A lip seal closes the shoulder joint of a grinding robot where the cables enter the arm. The cast aluminium spigot it surrounds is too soft to run on, so it needs a separate track.

Datum: the shoulder at the root of the spigot.

- Spigot: 113.9 mm across, 18 mm long.
- Lip seal, turning with the arm: for a 120 mm shaft, 12 mm wide, from 5 to 17 mm off the datum. Its lip touches at about 14 mm.
- The track slides into the seal from the spigot's free end at assembly.
- Motion: back and forth through up to 260°, at up to 205°/s.
- Load: only the lip's pressure.
- Coolant with abrasive dust on the outer side.
- 800 a year.

Grit under the lip wears a soft track into a groove, and coolant rusts a plain steel one. Stainless 420 resists both, as it hardens to about 50 HRC. The surface speed is only 3.58 rad/s × 60 mm = 0.2 m/s, so heat is no concern.

The ring is turned from tube, hardened, then ground outside and in the bore. It is 120 mm outside and 114 mm inside, a 3 mm wall. The bore leaves 0.1 mm on the spigot for retaining compound, which avoids stretching a thin hard ring by pressing it on.

It covers the spigot's full 18 mm. The last 2 mm taper to 118 mm, so that the lip rides up without being cut. That leaves 16 mm of full track, and the lip at 14 mm runs wholly on it. A small chamfer in the bore clears the corner at the spigot's root.

The part in FreeCAD (millimetres):

```python
"""Seal sleeve. The datum, the shoulder at the spigot's root, lies at z = 188, and the spigot's free end at z = 170."""

import FreeCAD as App
import Part
from FreeCAD import Vector

DUCT_SEAL = (120, 140, 12)
SLEEVE_BORE = 114
DUCT_FLOOR = 190
HUB_MOUTH = 183


def half_section(profile):
    points = [Vector(d / 2, 0, z) for d, z in profile]
    return Part.Face(Part.makePolygon(points + points[:1]))


DUCT_SPIGOT_END, DUCT_SPIGOT_ROOT = HUB_MOUTH - DUCT_SEAL[2] - 1, DUCT_FLOOR - 2
SLEEVE_PROFILE = ([(DUCT_SEAL[0] - 2, DUCT_SPIGOT_END), (DUCT_SEAL[0], DUCT_SPIGOT_END + 2), (DUCT_SEAL[0], DUCT_SPIGOT_ROOT)],
                  [(SLEEVE_BORE, DUCT_SPIGOT_END), (SLEEVE_BORE, DUCT_SPIGOT_ROOT - 0.5), (SLEEVE_BORE + 1, DUCT_SPIGOT_ROOT)])


def wall_section(profile):
    outside, bore = profile
    return half_section(outside + bore[::-1])


sleeve = wall_section(SLEEVE_PROFILE).revolve(Vector(0, 0, 0), Vector(0, 0, 1), 360)

result = sleeve
Part.show(result)
```
